A belt pulley drives the wave generator of a small robot wrist through this shaft, at about 1,500 rpm and up to 0.1 N m. From the generator's inner face, its 5 mm bore runs to 8.6 mm, with an M2 set screw at 6.8 mm and a washer that closes the inner end; two 8 x 16 x 5 mm ball bearings begin at 9.8 and 17.8 mm, and a pulley with an 8 mm D bore (flat 0.5 mm deep) occupies 25.8 to 34.8 mm, also held by an end washer. Spacers fill the gaps after each bearing. The yearly need is 30, and the surroundings are greased inside and damp outside.

The load is tiny: 0.1 N m in the 5 mm end, counted as a 4.5 mm circle inside its flat and hollowed by its thread, gives about 6 MPa. Fits and axial location settle the shape instead.

I turn it in one piece from bright 303 bar, which machines easily and does not rust at the pulley end. The 4.98 mm end slides into the generator, and an 8 mm length carries both bearings and the pulley. Between them a 10.5 mm collar, 1.2 mm thick, separates the generator from the first bearing and gives both a shoulder.

The shaft ends 0.2 mm short of the generator's face and of the pulley's face. The end washers therefore clamp those parts and not the shaft. M2.5 fits inside the thin end; the pulley end takes M4.

Two milled flats, 0.5 mm deep, face the set screw and the pulley's D bore.

CAD program (CadQuery, mm):

```python
"""Wrist input shaft. From the wave generator's inner face; the pulley begins `pulley` above the crossed roller bearing's outer face."""

import cadquery as cq

PITCH = {2: 0.4, 2.5: 0.45, 3: 0.5, 4: 0.7, 5: 0.8, 6: 1, 8: 1.25}
SLIP = 0.02
GAP = 0.5  # between a hub and the plates that it turns in


class SIZE_11:
    """A strain wave cup set with its output hub and crossed roller bearing. Its z runs from the bearing's outer face toward the input."""
    w = 5  # circular spline: width
    depth = 17.2  # from the circular spline's seat to the flexspline's face
    hub_h = 3.6  # wave generator: height of its hub, bore
    shaft = 5
    roller = (20, 36, 8)  # crossed roller bearing: bore, outside, width
    collar = (25, 2)  # output hub: collar and its height

    face = roller[2] + collar[1]
    seat = face + depth
    top = seat + w + hub_h


MOUNT_T = 4  # motor plates, rings and flanges
PULLEY_Z = MOUNT_T + 1
PULLEY_W = 9
FLAT, END_PLAY = 0.5, 0.2  # depth of a shaft's flat; a shaft ends short of its pulley's face
B688 = (8, 16, 5)
SPACER_D = 10.5
SPACER_L = 3
INPUT_STACK = 2 * (B688[2] + SPACER_L)


class WRIST:
    """The wrist: a hub that turns between two plates, with a ring on the input side."""
    inside = 23  # from the middle to a plate's inner face
    plate_t = 5
    retainer_t = 2.5

    back = inside - GAP - retainer_t
    outside = inside + plate_t


def tapped(body, face, m, depth):
    """A blind thread, with its tap drill three pitches deeper."""
    return (
        body.faces(face)
        .workplane(origin=(0, 0, 0))
        .cboreHole(m - PITCH[m], m, depth, depth + 3 * PITCH[m])
    )


WRIST_SHAFT = WRIST.back + WRIST.outside + PULLEY_Z
g = SIZE_11
pulley = WRIST_SHAFT

low, high, start = g.top - g.seat, pulley - g.seat - INPUT_STACK, pulley - g.seat
end, r, seat = start + PULLEY_W - END_PLAY, B688[0] / 2, (g.shaft - SLIP) / 2

shaft = (
    cq.Workplane("XY", origin=(0, 0, END_PLAY))
    .circle(seat)
    .extrude(low - END_PLAY)
    .faces(">Z")
    .workplane()
    .circle(SPACER_D / 2)
    .extrude(high - low)
    .faces(">Z")
    .workplane()
    .circle(r)
    .extrude(end - high)
    .faces("<Z or >Z")
    .edges()
    .chamfer(0.3)
)

for x, z, width, length in (
    (g.shaft / 2, 0, g.shaft, low - 0.5),
    (r, start - 0.5, 2 * r, PULLEY_W + 1),
):
    flat = cq.Workplane("XY").box(2 * FLAT, width, length, centered=(True, True, False))
    shaft = shaft.cut(flat.translate((x, 0, z)))

shaft = tapped(shaft, ">Z", 4, 8)
shaft = tapped(shaft, "<Z", 2.5, 6)

result = shaft
```
